Where a leg of our spraying drone meets its skid, a fitting has to join the two tubes at a right angle. Both are anodised aluminium, 19.05 mm outside.

Let the crossing of their axes be the origin. The skid runs through along y. The leg rises along z and its cut end starts at z = 9.5, standing on the skid's crown. On the drone the leg leans 21° from upright, in the plane of x and z. Each tube has a cross hole for an M3 bolt along x, at z = 0 and z = 22. The skid's axis is 15 mm above the ground, and only the rubber caps at its ends should touch. The skid is 480 mm long over its caps, with a wall of 1.6 mm, and its two legs stand 64 mm to each side of its middle.

A full drone of 40 kg lands at 2.2 g on one skid first, so each of that skid's two legs brings down 430 N. Mud, pesticide and stones are normal. Number needed: 8,000 a year.

Of the 430 N, 400 N passes along the leg, straight from its end into the skid. The lean turns 154 N across the leg, and the fitting carries that with ease: about 2 MPa where its sleeves meet. Otherwise it keeps the tubes square and together. A nylon moulding does that without welding thin tube, and a broken one can be replaced alone.

Both sleeves are about 25 mm outside, which with caps of 30 mm leaves 2.5 mm to the ground at rest. That is too little for the hard landing: with 430 N on each leg the skid sags by about 5 mm between its caps, and the sleeve would strike the ground. Caps of 40 mm would leave 7.5 mm, which the sag and the squash of their rubber could use up. So the caps' designer is asked for 50 mm across, in rubber of 60 Shore A. That lifts the skid's axis from 15 to 25 mm and leaves 12.5 mm at rest. In the hard landing the sag takes 5 mm of this and the rubber's squash about 3.5 mm, so about 4 mm stay free under the sleeve. The caps are still 30 mm across, and must grow before this fitting is made: until then a hard landing strikes the sleeve on the ground. The one along the skid is 34 mm long. The one up the leg ends at 46 mm and so holds 36 mm of tube, nearly two diameters. A gusset 3 mm thick fills each corner between them.

Three slides form the bores. They leave stock, and both seats are reamed to 19.3 mm, so anodised tube slides in with 0.25 mm of play and can rock by about 0.4°. The bolt holes are drilled in the same jig.

Glass-filled nylon walls of about 2.7 mm take the M3 bolts on small flat pads.

The model, in CadQuery:

```python
"""Skid tee."""

import math
import cadquery as cq


def tan(angle):
    return math.tan(math.radians(angle))


SIDES = (1, -1)
DRAFT = 1
LEAD_IN = 0.7
M3_CLEAR = 3.4
LEG_SEAT = 19.3
FITTING_D = 25
TEE_L = 34
TEE_H = 46
TEE_BOLT_Z = 22

BOLT_PAD = FITTING_D / 2 + 0.3

r = FITTING_D / 2
tee = cq.Workplane("XZ").circle(r).extrude(TEE_L / 2, both=True)
tee = tee.union(cq.Workplane("XY").circle((FITTING_D - 0.4) / 2).extrude(TEE_H))

# bolt pads
pad_l = BOLT_PAD - r + 2
for s in SIDES:
    for z in (0, TEE_BOLT_Z):
        pad = cq.Solid.makeCone(
            9 / 2,
            9 / 2 - pad_l * tan(10),
            pad_l,
            pnt=cq.Vector(s * (r - 2), 0, z),
            dir=cq.Vector(s, 0, 0),
        )
        tee = tee.union(cq.Workplane(obj=pad))

# gussets
gussets = (
    cq.Workplane("YZ")
    .polyline([(-TEE_L / 2 + 0.5, r - 1), (TEE_L / 2 - 0.5, r - 1), (r - 1, r + 12), (1 - r, r + 12)])
    .close()
    .extrude(1.5, both=True, taper=DRAFT)
)
tee = tee.union(gussets)

# leg seats, each with a lead-in at its mouth
seat_r = LEG_SEAT / 2
mouth_r = seat_r - 0.05 + LEAD_IN
lead = mouth_r - seat_r
run_seat = (
    cq.Workplane("XY")
    .polyline([
        (0, -TEE_L / 2),
        (mouth_r, -TEE_L / 2),
        (seat_r, -TEE_L / 2 + lead),
        (seat_r, TEE_L / 2 - lead),
        (mouth_r, TEE_L / 2),
        (0, TEE_L / 2),
    ])
    .close()
    .revolve(360, (0, 0, 0), (0, 1, 0))
)
branch_seat = (
    cq.Workplane("XZ")
    .polyline([(0, 0), (seat_r, 0), (seat_r, TEE_H - lead), (mouth_r, TEE_H), (0, TEE_H)])
    .close()
    .revolve(360, (0, 0, 0), (0, 1, 0))
)
tee = tee.cut(run_seat).cut(branch_seat)

# bolt holes
bolts = (
    cq.Workplane("YZ")
    .pushPoints([(0, 0), (0, TEE_BOLT_Z)])
    .circle(M3_CLEAR / 2)
    .extrude(FITTING_D, both=True)
)
result = tee.cut(bolts)
```
